A post carries a 0.3 kg sensor pod that tilts on top of a kiosk's head, and leads the pod's cable up with its plug already on. From the post's foot, which is welded onto a 2 mm steel bracket, it passes an opening of 30.4 × 20.4 mm (wide × deep) between 84 and 86 mm up. The tilt axis runs across at 117 mm: an M5 bolt inside an 8 mm steel bush, which goes in from the right and must stop against the left side. A 3 mm pin, gripped by the post, crosses at 128 mm to limit the tilt. Someone may push the pod with 58 N at 192 mm up, in any direction. Indoors, 1,200 a year.

A tube would be the obvious post, but the cable and plug would have to be threaded through it, and nobody could see the bush. A channel, open to the rear, lets the lead be laid in, once its plug has been passed up through the bracket's opening. That is closed all round, and the channel leaves 26 × 18 mm in it. I fold it from 2 mm DC01, 30 × 20 mm outside, which leaves 0.2 mm a side in the bracket's opening.

The worst push is fore and aft, where the channel is weakest. Ignoring the support at 86 mm, the foot sees 58 × 192 = 11,100 N mm on about 386 mm³, or 29 MPa.

The post is 132 mm long, which leaves 2.5 mm of steel above the pin's hole. The right wall has an 8.2 mm hole that lets the bush through. The left has only 5.2 mm, so the bush stops there and just the bolt goes on. I drill these holes through both walls after folding, because holes cut in the flat would line up only as well as the bends do.

The part in CadQuery (millimetres):

```python
"""Neck post. The pivot's bush passes the right wall and stops on the left one.

The post's foot lies at z = 0, but the heights in the constants count from the floor.
"""

import cadquery as cq

DECK_Z = 1252
PLAY = 0.2
BRACKET_T = 2
POST, POST_TOP = (30, 20), 1386  # a channel, open to the rear, through which the pod's lead passes with its plug on
PIVOT_Z = 1371
PIVOT_HOLE = 5.2
STOP_R = 11
STOP_D = 3
BUSH_D = 8
POST_HOLES = (PIVOT_Z, BUSH_D + PLAY, 2 * BRACKET_T), (PIVOT_Z, PIVOT_HOLE, POST[0]), (PIVOT_Z + STOP_R, STOP_D, POST[0])  # height, size, depth from the right
POST_FOOT = DECK_Z + BRACKET_T


def neck_channel():
    x, y = POST
    height = POST_TOP - POST_FOOT
    inside = (
        cq.Workplane("XY")
        .box(x - 2 * BRACKET_T, y, height, centered=(True, True, False))
        .edges("|Z and <Y")
        .fillet(BRACKET_T)
        .translate((0, BRACKET_T, 0))
    )
    return (
        cq.Workplane("XY")
        .box(x, y, height, centered=(True, True, False))
        .edges("|Z and <Y")
        .fillet(2 * BRACKET_T)
        .cut(inside)
    )


post = neck_channel()
for z, d, deep in POST_HOLES:
    post = post.cut(
        cq.Workplane("YZ", origin=(POST[0] / 2, 0, z - POST_FOOT)).circle(d / 2).extrude(-deep)
    )

result = post
```
